One of three equal doors on a hospital robot's locker; 120 a year. Datum: the middle of the door's outer face, x toward the hinge, y up, z outward; mm.
- It hangs flush between posts at x ±249. Doors repeat every 330, with 2.5 thick hinge lugs centred at y ±165.
- Hinge: 6 pins at x 235, z −8, in bushes 6 × 8 with a 12 × 1 flange, top and bottom. It opens 110°.
- Key lock: 16 barrel with flats 13 apart, facing ±x, at (−203, −66).
- Recessed pull: cup 33 × 84 at (−176, 0).
- Behind the top and bottom edges lie foam strips with their faces at z −21. A 30 long pad in the middle of each stands up to z −18 and must be pressed about 2, to nudge the unlocked door open.
- Someone may lean on the open door's free edge with 250 N.

A shallow pan of 1.5 mm 5052 gives a flat face, stiff edges and a place for the hinge, all from one laser-cut blank. The folds are 20 mm deep because the foam asks for it: they press the pads by 2 mm and stay 1 mm off the strips, so only the pads push back.

The door is 492 wide, 3 mm from each post. Its outer hinge corner swings on √(11² + 8²) = 13.6 mm, and the post is 14 mm from the pin, so it just passes. The height of 324.8 leaves 1.35 mm to each lug, enough for the bush's 1 mm flange and a little play.

With 250 N at the free edge, 481 mm from the pins, each hinge takes 250 × 481/325 = 370 N sideways. On 8 × 1.5 mm of fold that is 31 MPa, well within the sheet. Both 8 mm holes are reamed for their bushes.

The lock's opening is a double D, 16.3 across and 13.3 over the flats, so the barrel can't turn with the key.

CAD program (CadQuery, mm):

```python
"""Door. Its face lies at z = 0; x runs toward the hinge, y up."""

import cadquery as cq

CAB_FRONT = -212
CAB_REAR = 406
CAB_MID = (CAB_FRONT + CAB_REAR) / 2
SKIN_T = 1.5
POST_Y = -152
DOOR_PITCH = 330
DOOR_GAP = 3
DOOR_DEPTH = 20
HINGE_INSET = (8, 11)
DOOR_FRONT, DOOR_REAR, DOOR_H = POST_Y + DOOR_GAP, 2 * CAB_MID - POST_Y - DOOR_GAP, DOOR_PITCH - 5.2
HINGE_BUSH = (6, 8, 4, 12)
PULL_CUP = (33, 84, 16)
POCKET_Y = -79
KEY_Y = -106
KEY_DROP = 66
KEY_D = 16


def channel(width, length, depth):
    """A sheet under z = 0 that runs along y, with its two long edges folded down."""
    outside = (
        cq.Workplane("XY")
        .box(width, length, depth, centered=(True, True, False))
        .translate((0, 0, -depth))
        .edges("|Y and >Z")
        .fillet(2 * SKIN_T)
    )
    inside = (
        cq.Workplane("XY")
        .box(width - 2 * SKIN_T, length + 2, depth, centered=(True, True, False))
        .translate((0, 0, -depth - SKIN_T))
        .edges("|Y and >Z")
        .fillet(SKIN_T)
    )
    return outside.cut(inside)


def pan(width, height, depth):
    """A sheet under z = 0 with all four edges folded down and open corners."""
    ease = 2 * SKIN_T + 0.5
    sides = channel(width, height - 2 * ease, depth)
    ends = channel(height, width - 2 * ease, depth).rotate((0, 0, 0), (0, 0, 1), 90)
    return sides.union(ends)


DOOR_MID_Y = (DOOR_FRONT + DOOR_REAR) / 2


def door_openings():
    """For the pull, and a double D that keeps the key lock from turning."""
    key = (
        cq.Workplane("XY")
        .circle(KEY_D / 2 + 0.15)
        .extrude(-SKIN_T)
        .intersect(cq.Workplane("XY").box(KEY_D - 2.7, 2 * KEY_D, 4 * SKIN_T))
        .translate((KEY_Y - DOOR_MID_Y, -KEY_DROP, 0))
    )
    pull = (
        cq.Workplane("XY")
        .center(POCKET_Y - DOOR_MID_Y, 0)
        .rect(PULL_CUP[0] + 0.6, PULL_CUP[1] + 0.6)
        .extrude(-SKIN_T)
        .edges("|Z")
        .fillet(3)
    )
    return key, pull


half = (DOOR_REAR - DOOR_FRONT) / 2
hinge_holes = (
    cq.Workplane("XZ")
    .center(half - HINGE_INSET[1], -HINGE_INSET[0])
    .circle(HINGE_BUSH[1] / 2)
    .extrude(DOOR_H / 2, both=True)
)
door = pan(2 * half, DOOR_H, DOOR_DEPTH).cut(hinge_holes)
for opening in door_openings():
    door = door.cut(opening)

result = door
```
